We need a cover for the disc hopper of a desktop machine, opened by hand. Datum: the hinge axis, with distances forward and up.

It closes on a case top arched at 1,000 mm radius, highest 64.5 mm forward and 8 mm below the axis. The opening to cover is 146 mm wide and reaches about 210 mm forward, where its flat floor, 18.7 mm below the axis, meets the arch. The hopper's hole in that floor ends 190 mm forward. Three posts inside end 0.5 mm below the axis. Two 4 mm hinge pins lie on the axis, from 53 to 72.8 mm either side of centre; their outer ends turn in the case from 66 mm on. Between those bearings is a bay 132 mm wide that ends 15.5 mm behind the axis. On both sides of the bay the rear deck rises 6 mm over the axis.

Open, the lid must rest by itself past upright, and survive a careless push. A flat 120 x 50 mm label goes inside. 3,000 a year.

Being pushed about points to polycarbonate, moulded with a 2.2 mm wall. The rim is about 152 mm wide, so it lies some 3 mm outside the opening on each side, and its edge follows the case's arch. The front is bowed and reaches 203 mm ahead of the axis. That is past the hopper's hole but about 7 mm short of the opening's end, so a slit stays open over the floor there, about 1 mm high in the middle and 3 mm at the corners. So the lid as drawn doesn't close the opening. Its front wall must run on down to 0.5 mm over the floor, out to 69 mm either side of centre; ahead of it then lies only bare floor. The crown stands 15 mm over the axis, well clear of the posts.

A tail about 131 mm wide swings in the bay. Each pin is held twice, in an ear about 2.1 mm thick at its inner end and in a cheek about 4 mm thick next to the bearing, so a push on the open lid does not twist it out of one thin wall. A rib runs forward from each cheek into the shell.

The end walls beside the tail lean on the rear deck at 104°, past upright, so no stay is needed. Inside is a flat pad for the label. Nine vent slots lie near the rear.

The model, in CadQuery:

```python
"""Lid, as it lies shut. x runs across, y rearward and z up; the hinge axis lies at y = 126.5, z = 205."""

from math import radians, sqrt, tan
import cadquery as cq

FAR = 300
FINE_DRAFT = 0.6
CROWN_Y, CROWN_Z, ARCH_R = 62, 197, 1000
DECK_Z = 186.3
HINGE_Y = 126.5
HINGE_Z = 205
HINGE_D = 4
EAR_XS = (53, 55.4)
KNUCKLE_X = 61.2
LID_HALF, LID_FRONT, LID_BOW_R, LID_CORNER_R, LID_EDGE_R, LID_WALL, LID_DRAFT = 76, -76.5, 215, 12, 4.5, 2.2, 2
LID_CROWN_Y, LID_CROWN_Z, LID_ARCH_R = 35, 220, 640
LID_END, TAIL_END, TAIL_HALF = 119.4, 139, 65.5
LID_PANEL_HALF, LID_PANEL_END, LID_PANEL_DEPTH = 54, -54.5, 0.5
VENTS = [(x, y) for x in (-40, 0, 40) for y in (83, 97, 111)]
VENT_BEAD, VENT_SLOT = (26, 9), (17, 2.4)
LABEL = (120, 50)
LABEL_Y = 32
LABEL_Z = LID_CROWN_Z - LID_WALL - 0.8


def slope(angle):
    return tan(radians(angle))


def across(points):
    """Extrudes a side view (y, z) across the machine."""
    return cq.Workplane("YZ").polyline(points).close().extrude(FAR, both=True)


def arch_z(y, inset=0):
    return CROWN_Z - ARCH_R + sqrt((ARCH_R - inset) ** 2 - (y - CROWN_Y) ** 2)


def lid_z(y, inset=0):
    return LID_CROWN_Z - LID_ARCH_R + sqrt((LID_ARCH_R - inset) ** 2 - (y - LID_CROWN_Y) ** 2)


def under_arc(points, floor=0):
    """All that lies under an arc through three points of the side view."""
    return (
        cq.Workplane("YZ")
        .moveTo(*points[0])
        .threePointArc(points[1], points[2])
        .lineTo(points[2][0], floor)
        .lineTo(points[0][0], floor)
        .close()
        .extrude(FAR, both=True)
    )


def under_arch(inset=0):
    return under_arc([(y, arch_z(y, inset)) for y in (-170, CROWN_Y, 320)])


def under_lid(inset=0):
    return under_arc([(y, lid_z(y, inset)) for y in (-100, LID_CROWN_Y, 170)])


def lid_plan(z, inset):
    """The drafted outline of the lid at height z."""
    grow = inset + (z - CROWN_Z + 5) * slope(LID_DRAFT)
    half, back = LID_HALF - grow, TAIL_END + 10 + inset
    # the rounded corners keep their centres at every height
    bow_y = LID_FRONT + LID_BOW_R
    corner_x, reach = LID_HALF - LID_CORNER_R, LID_BOW_R - LID_CORNER_R
    drop = sqrt(reach**2 - corner_x**2)
    k = (LID_BOW_R - grow) / reach
    x, y = k * corner_x, bow_y - k * drop
    return (
        cq.Workplane(origin=(0, 0, z))
        .moveTo(half, back)
        .lineTo(-half, back)
        .lineTo(-half, bow_y - drop)
        .tangentArcPoint((-x, y), relative=False)
        .threePointArc((0, LID_FRONT + grow), (x, y))
        .tangentArcPoint((half, bow_y - drop), relative=False)
        .close()
        .val()
    )


def lid_form(inset=0):
    low = DECK_Z - 2 - inset
    block = cq.Solid.makeLoft([lid_plan(low, inset), lid_plan(LID_CROWN_Z + 5, inset)], True)
    return (
        cq.Workplane(obj=block)
        .intersect(under_lid(inset))
        .faces(">Z")
        .edges("not >Y")
        .fillet(LID_EDGE_R - inset)
    )


def lid_panel():
    """The room under the shallow field behind the lid's front edge."""
    bow = (
        cq.Workplane(origin=(0, LID_FRONT + LID_BOW_R, CROWN_Z))
        .circle(LID_BOW_R - LID_EDGE_R - 1.5)
        .extrude(LID_CROWN_Z - CROWN_Z)
    )
    return (
        cq.Workplane(origin=(0, (LID_FRONT + LID_PANEL_END) / 2, CROWN_Z + 8))
        .rect(2 * LID_PANEL_HALF, LID_PANEL_END - LID_FRONT)
        .extrude(LID_CROWN_Z - CROWN_Z - 8)
        .intersect(bow)
        .intersect(under_lid(LID_WALL - LID_PANEL_DEPTH))
    )


wall_y, rib_y, under = LID_END - LID_WALL - 1, LID_END - 22, HINGE_Z - 4.8


def knuckle_plan(d):
    """An ear and a rib with the wall between them, narrowed by d on every side."""
    return [
        (EAR_XS[0] + d, wall_y + d),
        (KNUCKLE_X + d, wall_y + d),
        (KNUCKLE_X + d, rib_y + d),
        (KNUCKLE_X + 2.6 - d, rib_y + d),
        (KNUCKLE_X + 2.6 - d, LID_END - d),
        (EAR_XS[1] - d, LID_END - d),
        (EAR_XS[1] - d, TAIL_END - d),
        (EAR_XS[0] + d, TAIL_END - d),
    ]


# an ear for each pin's inner end and a rib ahead of the cheek bear a hand's push
depth = LID_CROWN_Z - under + 1
knuckles = (
    cq.Workplane(origin=(0, 0, LID_CROWN_Z))
    .polyline(knuckle_plan(0))
    .close()
    .workplane(offset=-depth)
    .polyline(knuckle_plan(depth * slope(FINE_DRAFT)))
    .close()
    .loft(ruled=True)
    .intersect(
        across([
            (rib_y + 1, LID_CROWN_Z),
            (rib_y + 1, lid_z(rib_y, 1.5)),
            (wall_y, under),
            (HINGE_Y + 3, under),
            (TAIL_END - 2, lid_z(TAIL_END, 1.5)),
            (TAIL_END - 2, LID_CROWN_Z),
        ])
    )
    .mirror("YZ", union=True)
)

# the end walls, which lean on the rear deck when the lid is open, and the hinge cheeks
cheeks = (
    cq.Workplane(origin=(0, 0, LID_CROWN_Z))
    .moveTo((KNUCKLE_X + LID_HALF + 2) / 2, (wall_y + TAIL_END + 5) / 2)
    .rect(LID_HALF + 2 - KNUCKLE_X, TAIL_END + 5 - wall_y)
    .extrude(DECK_Z - LID_CROWN_Z, taper=FINE_DRAFT)
    .mirror("YZ", union=True)
)
label = (
    cq.Workplane(origin=(0, LABEL_Y, LID_CROWN_Z))
    .rect(LABEL[0] + 2, LABEL[1] + 2)
    .extrude(LABEL_Z - LID_CROWN_Z)
)
fittings = knuckles.union(cheeks).union(label)
for x, y in VENTS:
    z = lid_z(y, LID_WALL)
    lean = cq.Plane(origin=(x, y, z), xDir=(1, 0, 0), normal=(0, y - LID_CROWN_Y, LID_ARCH_R))
    bead = (
        cq.Workplane(lean)
        .workplane(offset=0.3)
        .ellipse(VENT_BEAD[0] / 2, VENT_BEAD[1] / 2)
        .workplane(offset=-1.3)
        .ellipse((VENT_BEAD[0] - 5) / 2, (VENT_BEAD[1] - 4) / 2)
        .loft(ruled=True)
    )
    fittings = fittings.union(bead)
fittings = fittings.intersect(lid_form(LID_WALL / 2))

under_tail = across([
    (LID_END, 0),
    (LID_END, DECK_Z + 9),
    (LID_END + 3, HINGE_Z - 5),
    (HINGE_Y + 5, HINGE_Z - 5),
    (TAIL_END, HINGE_Z + 2),
    (FAR, HINGE_Z + 2),
    (FAR, 0),
])
behind_tail = across([
    (TAIL_END, 0),
    (TAIL_END, HINGE_Z + 2),
    (TAIL_END - 0.13, LID_CROWN_Z),
    (FAR, LID_CROWN_Z),
    (FAR, 0),
])
beside_tail = (
    cq.Workplane(origin=(0, 0, LID_CROWN_Z))
    .moveTo((TAIL_HALF - 0.25 + 100) / 2, (LID_END - 0.25 + FAR) / 2)
    .rect(100 - TAIL_HALF + 0.25, FAR - LID_END + 0.25)
    .extrude(DECK_Z - LID_CROWN_Z, taper=FINE_DRAFT)
    .mirror("YZ", union=True)
)
pin_holes = (
    cq.Workplane("YZ", origin=(EAR_XS[0] - 1, 0, 0))
    .moveTo(HINGE_Y, HINGE_Z)
    .circle((HINGE_D + 0.1) / 2)
    .extrude(TAIL_HALF + 1 - (EAR_XS[0] - 1))
    .mirror("YZ", union=True)
)

lid = (
    lid_form()
    .cut(lid_form(LID_WALL))
    .cut(lid_panel())
    .union(fittings)
    .cut(under_arch(-0.05))
    .cut(behind_tail)
    .cut(under_tail)
    .cut(beside_tail)
    .cut(pin_holes)
)
for x, y in VENTS:
    top, bottom = lid_z(y, -1), lid_z(y, LID_WALL + 2)
    narrow = 2 * (top - bottom) * slope(2)
    slot = (
        cq.Workplane(origin=(x, y, top))
        .slot2D(*VENT_SLOT)
        .workplane(offset=bottom - top)
        .slot2D(VENT_SLOT[0] - narrow, VENT_SLOT[1] - narrow)
        .loft(ruled=True)
    )
    lid = lid.cut(slot)

result = lid
```
